Between body and left wing, this housing holds a sliding rotor unit in front and a tail boom behind. Datum, in mm: x aft from the nose, y left from the centreline, z up from the body seam. 12 a year.

- Rotor unit: a 73.6 cylinder on y 285, z 0, x 260–595, put in from the front. M3 screws at x 265 and 315, 62° each side of straight down. Thrust passes 360 N at the front pair, 300 N at the rear.
- Wing root: fits round a 76 cylinder on that axis; 6 mm dowel at (500, 323, 2), swept 28° and rising 3.5° outward.
- Boom socket: 32 diameter, x 618–682, on y 285, z 5; M5 screw from below at x 656.
- Body side: y 207, chord x 190–632.
- Spars, ending at y 244: 15 square at x 305, z 17, aft edge up 7.5°; 10 round at x 490, z 0. A 12.8 square joiner runs on from the first into the wing, bolted from below at y 228.
- Looms from the body to the boom: a 15 mm way.
- Looms from the body to the rotor unit: a slot 28 long and 16 high at x 248, z 8. From the barrel a lead runs on into the wing: a 10 mm hole at x 276, z 13.

A barrel, a wing stub, two spar ways and a curved cable duct meet here. Sintered PA12 makes them one piece; a mould could not release the duct.

The barrel is 76 mm outside with a 1 mm wall, from x 206 to 672. It is open in front, with a slight taper in the mouth to lead the rotor unit in. A shoulder at x 595 stops the unit.

The screws pass several hundred newtons, too much for 1 mm of nylon. Conical pads thicken the wall to 3 mm under each head, around 3.4 mm holes.

The stub has a 0.9 mm skin and stays solid round both spars and the joiner's bolt, so the glue has a full sleeve to grip. Behind the barrel a 10 mm cone closes down onto the boom's socket, whose front end sits in a 3 mm cross wall. A boss on the outer side takes the wing's dowel.

The part in CadQuery (millimetres):

```python
"""Left fairing, slanted as it lies in the printer.

It is built as the right one, with x and z from the brief's datum but y to the right, then turned by NEST and mirrored.
Rot(-40, 48, 9).inverse() turns the result back into the aircraft, where it lies at negative y.
"""

import math
import cadquery as cq

SIDES = (1, -1)  # right, left
BODY_SKIN = 0.9
RIB = 1.0
END_RIB = 2
BOND = 0.1  # glue line
PLAY = 0.25  # between printed faces that pass each other
EDGE = 0.6  # half the thickness of a trailing edge
STATIONS = (0, 0.01, 0.04, 0.1, 0.2, 0.3, 0.45, 0.6, 0.75, 0.88, 1)
WING_FOIL = ((1.9, 3.9, 5.8, 6.8, 6.5, 4.9, 3.1, 1.7, 0.9), (1.1, 1.9, 2.5, 2.9, 3, 3, 2.8, 2.1, 1.2))  # reflexed, per cent
BODY_Y = 207
SPAR, SPAR_WALL, SPAR_X, SPAR_Z, SPAR_END = 15, 1, 305, 17, 244
SPAR_KINK, SPAR_SWEEP, SPAR_ROLL = 325, 28, 7.5
JOINER = SPAR - 2 * SPAR_WALL - 0.2
JOINER_BOLTS = (97, 55)
REAR_SPAR, REAR_SPAR_X = (10, 1), 490
DOWEL, DOWEL_AT, DOWEL_BOSS = (6, 30), (500, 323, 2), (11, 12)
LOOM_HOLES = ((248, 8, 28, 16), (516, -1, 32, 12))  # x, z, length, height
LOOM_DUCT, LOOM_DUCT_D, LOOM_DUCT_R = ((520, 218, -1), (603, 232, -6), (605, 262, -6)), 15, 26  # under the stub, past the slide unit, to the boom's mouth
WING_LEAD = (276, 13, 10)  # x, z, diameter
WING_NOSE = 231
BOOM_Y = 285
BOOM_Z = 5
STUB = ((190, 632, BODY_Y), (WING_NOSE, 632, BOOM_Y))  # leading edge, trailing edge, y
FAIRING_X, FAIRING_R, FAIRING_WALL, FAIRING_CONE = (206, 672), 38, 1, (27, 17.5, 10)  # the cone's radii and length
SOCKET_D = 32
SOCKET_X = 618
BOOM_BOLT_X, BOOM_BOLT_Z = 656, -16
BULKHEAD_X = (590, 595)
BLOCK_SCREW_X, BLOCK_SCREW_ANGLE, BLOCK_PAD = (265, 315), 62, (14, 9, 2)  # from below, to each side; diameters and height of the fairing's pads
BLOCK_SCREW_HOLE = 3.4  # ISO 273 medium
NEST = (40, 48, -9)


def rod_x(x0, x1, y, z, d):
    return cq.Workplane("YZ", origin=(x0, y, z)).circle(d / 2).extrude(x1 - x0)


def rod_y(x, y0, y1, z, d):
    return cq.Workplane("ZX", origin=(x, y0, z)).circle(d / 2).extrude(y1 - y0)


def rod_z(x, y, z0, z1, d):
    return cq.Workplane("XY", origin=(x, y, z0)).circle(d / 2).extrude(z1 - z0)


def rod_at(place, z0, z1, d):
    """A rod along the z axis of a place."""
    return cq.Workplane(cq.Plane(place)).workplane(offset=z0).circle(d / 2).extrude(z1 - z0)


def slot_y(x, y0, y1, z, length, height):
    return cq.Workplane("XZ", origin=(x, y0, z)).slot2D(length, height).extrude(y0 - y1)


def through(xs, ys, x):
    """A smooth curve through the given values that never overshoots them."""
    k = min(max(sum(v <= x for v in xs) - 1, 0), len(xs) - 2)
    rates = [(b - a) / (v - u) for a, b, u, v in zip(ys, ys[1:], xs, xs[1:])]
    slopes = [rates[0], *(2 * p * q / (p + q) if p * q > 0 else 0 for p, q in zip(rates, rates[1:])), rates[-1]]
    step = xs[k + 1] - xs[k]
    t = (x - xs[k]) / step
    return (1 - t) ** 2 * ((1 + 2 * t) * ys[k] + t * step * slopes[k]) + t * t * ((3 - 2 * t) * ys[k + 1] + (t - 1) * step * slopes[k + 1])


ROOTS = [math.sqrt(share) for share in STATIONS]


def foil_height(shape, row, share, side):
    """Height of the upper (1) or lower (-1) surface over the chord."""
    chord = row[1] - row[0]
    return side * through(ROOTS, [0, *(h * chord / 100 for h in shape[side < 0]), EDGE], math.sqrt(share))


def foil_plane(row):
    """x runs aft from the leading edge, y toward the upper surface, z toward the root."""
    return cq.Workplane("XZ", origin=(row[0], row[2], 0))


def foil(shape, row):
    chord = row[1] - row[0]
    points = [(chord * (k / 12) ** 2, foil_height(shape, row, (k / 12) ** 2, 1 if k > 0 else -1)) for k in range(-12, 13)]
    return foil_plane(row).spline(points, parameters=[float(k) for k in range(25)]).close().val()


def foil_room(shape, row, wall, first, last):
    """The hollow of a section, between two shares of its chord."""
    chord, flanks = row[1] - row[0], []
    roots = [math.sqrt(first), *(k / 12 for k in range(13) if first < ((k - 0.3) / 12) ** 2 and ((k + 0.3) / 12) ** 2 < last), math.sqrt(last)]
    for side in SIDES:
        heights = [foil_height(shape, row, root ** 2, side) for root in roots]
        slopes = [(foil_height(shape, row, root ** 2 + 0.001, side) - h) / (0.001 * chord) for root, h in zip(roots, heights)]
        points = [(chord * root ** 2, h - side * wall * math.hypot(1, 1.2 * slope)) for root, h, slope in zip(roots, heights, slopes)]
        flanks.append((points[::side], [12 * side * root for root in roots][::side]))
    (top, top_knots), (bottom, bottom_knots) = flanks
    return (
        foil_plane(row)
        .spline(top, parameters=top_knots)
        .lineTo(*bottom[0])
        .spline(bottom, parameters=bottom_knots)
        .close()
        .val()
    )


def lofted(shape, rows):
    return cq.Workplane(obj=cq.Solid.makeLoft([foil(shape, row) for row in rows]))


def lofted_room(shape, rows, wall, first, last):
    return cq.Workplane(obj=cq.Solid.makeLoft([foil_room(shape, row, wall, first, last) for row in rows]))


def inset(rows, start, end):
    """The rows with the first and last drawn in, which leaves a rib at each end."""
    def toward(row, other, by):
        share = by / abs(other[2] - row[2])
        return tuple(a + (b - a) * share for a, b in zip(row, other))
    return [toward(rows[0], rows[1], start), *rows[1:-1], toward(rows[-1], rows[-2], end)]


def camber_point(shape, row, share):
    middle = sum(foil_height(shape, row, share, side) for side in SIDES) / 2
    return share * (row[1] - row[0]), middle


def rib_window(shape, row, first, last, depth=4):
    """A lightening slot in a rib, which also lets powder out and cables through."""
    a, b = camber_point(shape, row, first), camber_point(shape, row, last)
    thick = min(foil_height(shape, row, share, 1) - foil_height(shape, row, share, -1) for share in (first, last))
    angle = math.degrees(math.atan2(b[1] - a[1], b[0] - a[0]))
    return (
        foil_plane(row)
        .center((a[0] + b[0]) / 2, (a[1] + b[1]) / 2)
        .slot2D(math.dist(a, b), 0.55 * thick, angle)
        .extrude(depth, both=True)
    )


SPAR_AT = cq.Location((SPAR_X, 0, SPAR_Z), (0, 1, 0), -SPAR_ROLL)  # the plane of the spars and joiners
BOLT_AT = SPAR_AT * cq.Location((0, SPAR_KINK - JOINER_BOLTS[0], -SPAR / 2))


def square(size, length):
    """A square bar along the spar, from the middle of the aircraft."""
    return cq.Workplane(cq.Plane(SPAR_AT)).box(size, length, size, centered=(True, False, True))


# z runs along the wing's spar
DOWEL_PLACE = (
    cq.Location(DOWEL_AT, (0, 1, 0), -SPAR_ROLL)
    * cq.Location((0, 0, 0), (0, 0, 1), -SPAR_SWEEP)
    * cq.Location((0, 0, 0), (1, 0, 0), -90)
)


def loom_duct(d):
    start, corner, end = (cq.Vector(*point) for point in LOOM_DUCT)
    way, out = (corner - start).normalized(), (end - corner).normalized()
    reach = LOOM_DUCT_R * math.tan(way.getAngle(out) / 2)
    bend = corner - way * reach, corner + out * reach
    path = cq.Wire.assembleEdges([
        cq.Edge.makeLine(start, bend[0]),
        cq.Edge.makeTangentArc(bend[0], way, bend[1]),
        cq.Edge.makeLine(bend[1], end),
    ])
    return cq.Workplane(cq.Plane(start, way.cross(out), way)).circle(d / 2).sweep(path, transition="transformed")


BLOCK_SCREWS = [
    cq.Location((x, BOOM_Y, 0), (1, 0, 0), 180 + side * BLOCK_SCREW_ANGLE) * cq.Location((0, 0, FAIRING_R - FAIRING_WALL))
    for x in BLOCK_SCREW_X
    for side in SIDES
]
BLOCK_SEAT = FAIRING_WALL + BLOCK_PAD[2]


def make_right_fairing():
    (x0, x1), (base, tip, cone) = FAIRING_X, FAIRING_CONE
    bore = FAIRING_R - FAIRING_WALL
    barrel = (
        cq.Workplane("XY", origin=(0, BOOM_Y, 0))
        .moveTo(x0, 0)
        .lineTo(x1, 0)
        .lineTo(x1, FAIRING_R - 5)
        .tangentArcPoint((x1 - 5, FAIRING_R), relative=False)
        .lineTo(x0 + 5.4, FAIRING_R)  # the rim's seam
        .lineTo(x0 + 5.4, FAIRING_R - 0.2)
        .lineTo(x0 + 4.6, FAIRING_R - 0.2)
        .lineTo(x0 + 4.6, FAIRING_R)
        .lineTo(x0, FAIRING_R)
        .close()
        .revolve(360, (0, 0, 0), (1, 0, 0))
    )
    stub_room = (
        lofted_room(WING_FOIL, inset(STUB, END_RIB, 1), BODY_SKIN, 0.012, 0.95)
        .cut(rod_x(x0 - 30, x1, BOOM_Y, 0, 2 * FAIRING_R + 0.4))
        .cut(square(SPAR + 3, BOOM_Y))
        .cut(rod_y(REAR_SPAR_X, 0, BOOM_Y, 0, REAR_SPAR[0] + 3))
        .cut(rod_at(BOLT_AT, -40, 0, 13))
    )
    # the plug's room behind the slide unit's shoulder, and the room round the boom's socket
    rear_room = (
        rod_x(BULKHEAD_X[1] - 1, SOCKET_X, BOOM_Y, 0, 2 * bore - 4)
        .union(rod_x(BULKHEAD_X[1] + 2, SOCKET_X, BOOM_Y, 0, 2 * bore))
        .union(rod_x(SOCKET_X + 3, x1 - 4, BOOM_Y, 0, 2 * bore))
        .union(rod_x(SOCKET_X - 1, SOCKET_X + 4, BOOM_Y - 19, -19, 14))
        .union(rod_x(SOCKET_X - 1, SOCKET_X + 4, BOOM_Y + 19, -19, 14))
        .cut(rod_z(BOOM_BOLT_X, BOOM_Y, -50, 0, 13))
    )

    fairing = barrel.union(cq.Solid.makeCone(base, tip, cone, cq.Vector(x1, BOOM_Y, BOOM_Z), cq.Vector(1, 0, 0)))
    for place in BLOCK_SCREWS:
        fairing = fairing.union(cq.Solid.makeCone(BLOCK_PAD[0] / 2, BLOCK_PAD[1] / 2, BLOCK_SEAT).moved(place))
    fairing = (
        fairing
        .union(lofted(WING_FOIL, STUB))
        .union(rod_at(DOWEL_PLACE, -6, DOWEL_BOSS[1], DOWEL_BOSS[0]))
        .union(loom_duct(LOOM_DUCT_D + 2 * RIB))
        .cut(rod_x(x0 - 1, BULKHEAD_X[1], BOOM_Y, 0, 2 * bore))
        .cut(stub_room)
        .cut(rear_room)
        .cut(cq.Solid.makeCone(bore + 0.3, bore - 0.7, 1, cq.Vector(x0, BOOM_Y, 0), cq.Vector(1, 0, 0)))
        .cut(loom_duct(LOOM_DUCT_D))
    )
    for place in BLOCK_SCREWS:
        fairing = fairing.cut(rod_at(place, -1, BLOCK_SEAT, BLOCK_SCREW_HOLE))
    fairing = (
        fairing
        .cut(rod_x(SOCKET_X - 1, x1 + cone + 1, BOOM_Y, BOOM_Z, SOCKET_D + BOND))
        .cut(square(SPAR + 2 * BOND, SPAR_END + 0.5))
        .cut(rod_y(REAR_SPAR_X, 0, SPAR_END + 0.5, 0, REAR_SPAR[0] + 2 * BOND))
        .cut(square(JOINER + 2 * PLAY, SPAR_KINK + 5))
        .cut(rod_at(BOLT_AT, -40, 1, 9.5))
        .cut(rod_at(DOWEL_PLACE, 1.5, 20, DOWEL[0] + PLAY))
    )
    for (x, *hole), end in zip(LOOM_HOLES, (BOOM_Y, BODY_Y + 4)):
        fairing = fairing.cut(slot_y(x, BODY_Y - 1, end, *hole))
    return (
        fairing
        .cut(rod_y(WING_LEAD[0], BOOM_Y, SPAR_KINK + 4, *WING_LEAD[1:]))
        .cut(rib_window(WING_FOIL, STUB[0], 0.36, 0.58))
        .cut(rod_z(BOOM_BOLT_X, BOOM_Y, -50, 0, 5.2))
        .cut(rod_z(BOOM_BOLT_X, BOOM_Y, -50, BOOM_BOLT_Z, 10.5))
    )


result = (
    make_right_fairing()
    .rotate((0, 0, 0), (0, 0, 1), NEST[2])
    .rotate((0, 0, 0), (0, 1, 0), NEST[1])
    .rotate((0, 0, 0), (1, 0, 0), NEST[0])
    .mirror("XZ")
)
```
